Each of a motor's two brushes needs a spring, 400,000 a year, that presses it on the commutator with about 2 N when new and still more than 1 N after 4.5 mm of wear, and lets it be lifted 1 mm for fitting. With x outward along the brush and heights from the deck it slides on, the spring sits on a 3.3 mm post, 6 mm high, at x 13.5, y 8, and can rest against a 2 mm peg at x 10, y 12.6; it reaches the brush in a groove at its outer end, x 19.2 when new and 3.7 mm high. A steel plate lies 8.8 mm above the deck, a housing wall stands at x 25, and the air is warm and dusty.

There is little room behind the brush for a compression spring, so a torsion spring stands beside it. Stainless 301 wire of 0.5 mm needs no plating and is formed in one pass on a bending machine.

On a new brush, about six turns of 4.4 mm mean diameter fit the post with room to wind tighter, and stand 3.9 mm high. Many turns make the spring soft, so the force falls only to about 1.3 N over the wear. The tail, 5.6 mm long, leans on the peg. The arm slants across to the brush and ends in a 2 mm finger that lies in the groove.

The force at the finger's tip has a lever of 8 mm about the post's centre, so 2.05 N makes 16.4 N·mm and bends the wire to 32 × 16.4 / (π × 0.5³) = 1,340 MPa. That is high, and needs hard-drawn wire and stress relief.

The model shows the spring free, as it is bent. Bent to the shape it has on a new brush, it would press with 0 N instead of 2 N. So the arm is turned back from there by 145°, clockwise seen from above the deck, which leaves 5.8 turns of 4.7 mm mean diameter. The angle follows from 16.4 N·mm, a modulus of 190,000 MPa and 6.5 working turns, the bending of arm and tail included: 64 × 16.4 × 4.4 × 6.5 / (190,000 × 0.5⁴) = 2.53 rad. At fitting, the arm is wound up by the same angle and held there until the brush is in.

The model, in CadQuery:

```python
"""Brush spring, drawn free, as it is bent. The origin is the post's centre on the deck."""

from math import cos, radians, sin
import cadquery as cq

WIRE = 0.5
WORK_R = 2.2  # wound up on a new brush, as are the next two
WORK_PITCH = 0.55
WORK_TURNS = 6
SPRING_FREE = 145  # the arm is turned back by this: 2 N on a new brush
TAIL_L, ARM_SLANT, ARM_L, ARM_BEND, FINGER_L = 5.6, 25, 6.8, 1.3, 2
WORK_ANGLE = 360 * WORK_TURNS + 90 - ARM_SLANT
ARM_Z = WIRE / 2 + WORK_PITCH * WORK_ANGLE / 360
COIL_ANGLE = WORK_ANGLE - SPRING_FREE
COIL_R = WORK_R * WORK_ANGLE / COIL_ANGLE  # the wire keeps its length, and the coil its height
COIL_PITCH = WORK_PITCH * WORK_ANGLE / COIL_ANGLE


def polar(r, angle):
    return r * cos(radians(angle)), r * sin(radians(angle))


def spring_way():
    """Tail for the peg, coil for the post, arm and finger turned back from the brush's head."""
    tail = cq.Edge.makeLine(cq.Vector(-COIL_R, TAIL_L, WIRE / 2), cq.Vector(-COIL_R, 0, WIRE / 2))
    coil = cq.Wire.makeHelix(COIL_PITCH, ARM_Z - WIRE / 2, COIL_R, cq.Vector(0, 0, WIRE / 2))
    coil = coil.rotate(cq.Vector(0, 0, 0), cq.Vector(0, 0, 1), 180)
    start = cq.Vector(*polar(COIL_R, -90 - ARM_SLANT), ARM_Z)
    bend = start + cq.Vector(*polar(ARM_L, -ARM_SLANT))
    arm = cq.Edge.makeLine(start, bend)
    knee = bend + cq.Vector(*polar(ARM_BEND, -90 - ARM_SLANT)) + cq.Vector(ARM_BEND, 0, 0)
    arc = cq.Edge.makeTangentArc(bend, cq.Vector(*polar(1, -ARM_SLANT)), knee)
    finger = cq.Edge.makeLine(knee, knee - cq.Vector(0, FINGER_L, 0))
    free = [e.rotate(cq.Vector(0, 0, 0), cq.Vector(0, 0, 1), -SPRING_FREE) for e in (arm, arc, finger)]
    return cq.Wire.assembleEdges([tail, *coil.Edges(), *free])


spring = (
    cq.Workplane("XZ", origin=(-COIL_R, TAIL_L, WIRE / 2))
    .circle(WIRE / 2)
    .sweep(spring_way(), transition="transformed")
)

result = spring
```
